In this wipe warmer the heat comes from a plate above the pack, so something must hold the wipes up against it while the stack shrinks from 80 mm to nothing. Two of your parts do that, side by side under the pack.

Datum: the plate's underside, midway between a pair of hooks. The hooks' stems are 3 mm square, centred 91 mm to either side. Each leaves 1.9 mm of height above a 7 mm square foot. The second pair is 50 mm away. The pack is 170 mm long, 100 mm wide and at most 80 mm high, with 81 mm of room below the plate. It weighs 8 N when full and 1 N at the last 10 mm.

The user slips in a new pack by hand. Wipes are pulled out upward, so don't pinch them hard. It is wet, at up to 50 °C. Yearly need: 120,000.

The pull must fall as the pack gets lighter, which a stretched band does by itself. Silicone of 30 Shore A stretches far enough and stands warm lotion.

The band is 182 mm between eye centres, so without a pack it lies flat along the plate. Round a full pack it runs about 170 + 2 x 80 = 330 mm, a stretch of some 80%. Its section is 8 x 0.5 mm. At an estimated 0.58 MPa, the four legs of two straps lift 4 x 4 x 0.58 = 9.3 N against 8 N. The last 10 mm get about 1 N, just their weight, so they may sag a little.

At 0.5 mm thick the band fits in the 1 mm left under a full pack.

The eyes are 10 mm across and 1.5 mm thick, three times the band, with 3 mm square holes that stretch over the hooks' feet. The strap is compression moulded and parted at its flat back.

The part in FreeCAD (millimetres):

```python
"""Pack strap."""

import math
import FreeCAD as App
import Part
from FreeCAD import Vector

DRAFT = 20
STRAP_SPAN = 182
STRAP_W = 8
STRAP_T = 0.5
EYE_D = 10
EYE_T = 1.5
HOOK_STEM = 3


def tan(degrees):
    return math.tan(math.radians(degrees))


# Drawn without a pack, along which it stretches to lift it lightly against the warm face
ends = [Vector(-STRAP_SPAN / 2, 0, 0), Vector(STRAP_SPAN / 2, 0, 0)]
strap = Part.makeBox(
    STRAP_SPAN, STRAP_W, STRAP_T, Vector(-STRAP_SPAN / 2, -STRAP_W / 2, -STRAP_T)
)

# eyes, stretched over the hooks
eyes = [
    Part.makeCone(
        EYE_D / 2, EYE_D / 2 - EYE_T * tan(DRAFT), EYE_T, end, Vector(0, 0, -1)
    )
    for end in ends
]
stem = Part.makeBox(
    HOOK_STEM, HOOK_STEM, EYE_T, Vector(-HOOK_STEM / 2, -HOOK_STEM / 2, -EYE_T)
)
upright = [e for e in stem.Edges if e.BoundBox.ZLength > EYE_T / 2]
stem = stem.makeFillet(0.6, upright)
stems = [stem.translated(end) for end in ends]

result = strap.multiFuse(eyes).cut(stems).removeSplitter()
Part.show(result)
```
